- Hangs two swing arms, left and right, under the deck of a six-wheel robot. Datum: the deck's underside at the axle's centre.
- The deck is 2 mm thick, with 3.4 mm bolt holes 9 mm left and right, and 3.2 mm locating holes at (7 forward, 11 left) and (7 back, 11 right). The axle must sit square within 0.5°.
- The hinge axes run fore and aft, 23 mm down and 13 mm left and right.
- Each arm's bearings end 16.4 mm fore and aft of centre and need 0.7 mm of room. M3 screws from outside draw a bush against the bracket's inner face at each bearing.
- Motor leads pass out fore or aft on the centre line, 10.5 mm down, through a grommet made for an 8 mm hole in 2 mm sheet.
- Each arm pulls outward with 18 N standing and 33 N where its bump stop begins. Wheel thrust adds 1.0 N m of twist an arm.
- 15,000 a year.

Both arms hinge between the same two planes, so a single U can carry all four hinge screws, and the arms' outward pulls cancel within it. I stamp and bend it from 2 mm aluminium 5052-H32, the thickness that the grommet wants.

The legs stand 34.2 mm apart inside: 16.4 mm to the bearing and 0.7 mm of room, on each side. They widen downward from the 34 mm web to pass round the hinges, where the ends have a 7.5 mm radius about each 3.2 mm hole. The hinge holes are drilled in line after bending, because the spread of two bends would otherwise tilt the axes.

Two 3 mm pegs are half-sheared 1.2 mm up from the web and enter the deck's locating holes. They lie 26 mm apart, so 0.2 mm of play allows 0.44°. The bolts then only clamp.

Both legs have the 8 mm lead hole, and the same bracket serves whichever way the leads leave.

The part in CadQuery (millimetres):

```python
"""Hinge bracket."""

import cadquery as cq

SHEET = 2
BEND_R = 2
M3_CLEAR, M3_CLOSE = 3.4, 3.2  # deck bolts; hinge screws
HINGE_Y, HINGE_DROP = 13, 23
HINGE_WEB_W, HINGE_EAR_R, HINGE_BOLT_Y = 34, 7.5, 9
PEGS, PEG_HOLE, PEG_PLAY, PEG_H = [(7, 11), (-7, -11)], 3.2, 0.2, 1.2  # half-shears that square each axle to the deck
LEAD_HOLE_D, LEAD_HOLE_Z = 8, 12.5
ARM_GAP = 28
BEARING_W = 3
FLANGE_W = 0.6
HINGE_ROOM = 0.7
RING_END = ARM_GAP / 2 - FLANGE_W
HINGE_GAP = 2 * (RING_END + BEARING_W + HINGE_ROOM)

HINGE_LEG = [(HINGE_WEB_W / 2, -SHEET - BEND_R), (HINGE_Y + HINGE_EAR_R, HINGE_EAR_R - HINGE_DROP),
             (HINGE_Y + HINGE_EAR_R, -HINGE_DROP - HINGE_EAR_R)]


def channel(gap, depth, length):
    """A U along Y: the web's outside on z = 0, the legs toward -z."""
    base = cq.Workplane("XY", origin=(0, 0, -depth))
    outer = base.box(gap + 2 * SHEET, length, depth, centered=(True, True, False))
    inner = base.box(gap, length, depth - SHEET, centered=(True, True, False))
    return outer.edges("|Y and >Z").fillet(BEND_R + SHEET).cut(inner.edges("|Y and >Z").fillet(BEND_R))


def bracket(gap, leg):
    """A U that hangs from z = 0, its legs across X."""
    half = [(leg[0][0], 0), *leg]
    side = (
        cq.Workplane("YZ")
        .polyline([*half, *((-y, z) for y, z in half[::-1])])
        .close()
        .extrude(gap, both=True)
    )
    side = side.edges("|X").filter(lambda e: abs(e.Center().z - leg[1][1]) < 0.01).fillet(12)
    side = side.edges("|X").filter(lambda e: abs(e.Center().z - leg[2][1]) < 0.01).fillet(HINGE_EAR_R)
    return channel(gap, -leg[-1][1], 2 * leg[-1][0]).intersect(side)


bolt_holes = (
    cq.Workplane("XY")
    .pushPoints([(0, HINGE_BOLT_Y), (0, -HINGE_BOLT_Y)])
    .circle(M3_CLEAR / 2)
    .extrude(-SHEET)
)
pegs = cq.Workplane("XY").pushPoints(PEGS).circle((PEG_HOLE - PEG_PLAY) / 2).extrude(PEG_H)
screw_holes = (
    cq.Workplane("YZ")
    .pushPoints([(HINGE_Y, -HINGE_DROP), (-HINGE_Y, -HINGE_DROP)])
    .circle(M3_CLOSE / 2)
    .extrude(HINGE_GAP, both=True)
)
lead_hole = (
    cq.Workplane("YZ")
    .center(0, LEAD_HOLE_Z - HINGE_DROP)
    .circle(LEAD_HOLE_D / 2)
    .extrude(HINGE_GAP, both=True)
)

result = (
    bracket(HINGE_GAP, HINGE_LEG)
    .cut(bolt_holes)
    .union(pegs)
    .cut(pegs.translate((0, 0, -SHEET)))
    .cut(screw_holes)
    .cut(lead_hole)
)
```
